Please design the piece that joins a robot arm to its stand. Take the arm's vertical axis as the datum.

The stand is flat and has four M16 threads at x = ±100, y = ±160 mm. The arm's foot is Ø220. It is held by four M10 screws on a 200 mm circle, at 45° to x, which reach 16 mm below the foot. Two 8 mm dowels at x = ±100 place the foot; they must sit firmly in your part and stand up 8 mm.

The arm can tip the foot with about 1530 N·m in any direction. It stands in a dry, dusty packing hall. A fitter must reach the M16 heads with the arm in place. We need 400 a year.

The part has to spread four M10 pulls to four M16 bolts further out, and give the M10 screws thread. A flat plate does both. It is mild steel S235, 260 × 380 × 20 mm, laser cut with its M16 holes. The M10 holes (8.5 mm before tapping) and the dowel holes are too small to laser cut well in 20 mm steel, so they are drilled, tapped and reamed in a jig. Then the plate is painted.

The thickness follows from the screws: they reach 16 mm in, so 20 mm holds them with some to spare. Tipping over the foot's edge, 1530 N·m pulls about 4.0 kN on each of the two far M10. Those act 89 mm from the M16 bolts, so half the plate sees 4000 × 89 = 356,000 N·mm over a section modulus of about 8000 mm³, or 45 MPa.

The M16 holes are Ø17.5 and lie 30 mm from the edges. They are well outside the foot, so a socket fits over the heads. The two dowel holes are reamed to 8 mm right through, so an old dowel can be driven out.

CAD program (CadQuery, mm):

```python
"""Mounting plate."""

import cadquery as cq

CLEAR = {3: 3.4, 4: 4.5, 5: 5.5, 6: 6.6, 8: 9, 10: 11, 16: 17.5}
PLATE, PLATE_HOLES, PLATE_CORNER = (260, 380, 20), (200, 320), 6  # bolts to a stand that is left out
BOLT_R = 100

plate = (
    cq.Workplane("XY")
    .box(*PLATE, centered=(True, True, False))
    .edges("|Z")
    .fillet(PLATE_CORNER)
)

top = cq.Workplane("XY", origin=(0, 0, PLATE[2]))
plate = (
    plate
    .cut(top.rarray(*PLATE_HOLES, 2, 2).circle(CLEAR[16] / 2).extrude(-PLATE[2]))
    .cut(top.polarArray(BOLT_R, 45, 360, 4).circle(10 / 2).extrude(-PLATE[2]))
    .cut(top.polarArray(BOLT_R, 0, 360, 2).circle(8 / 2).extrude(-PLATE[2]))  # dowels
)

result = plate
```
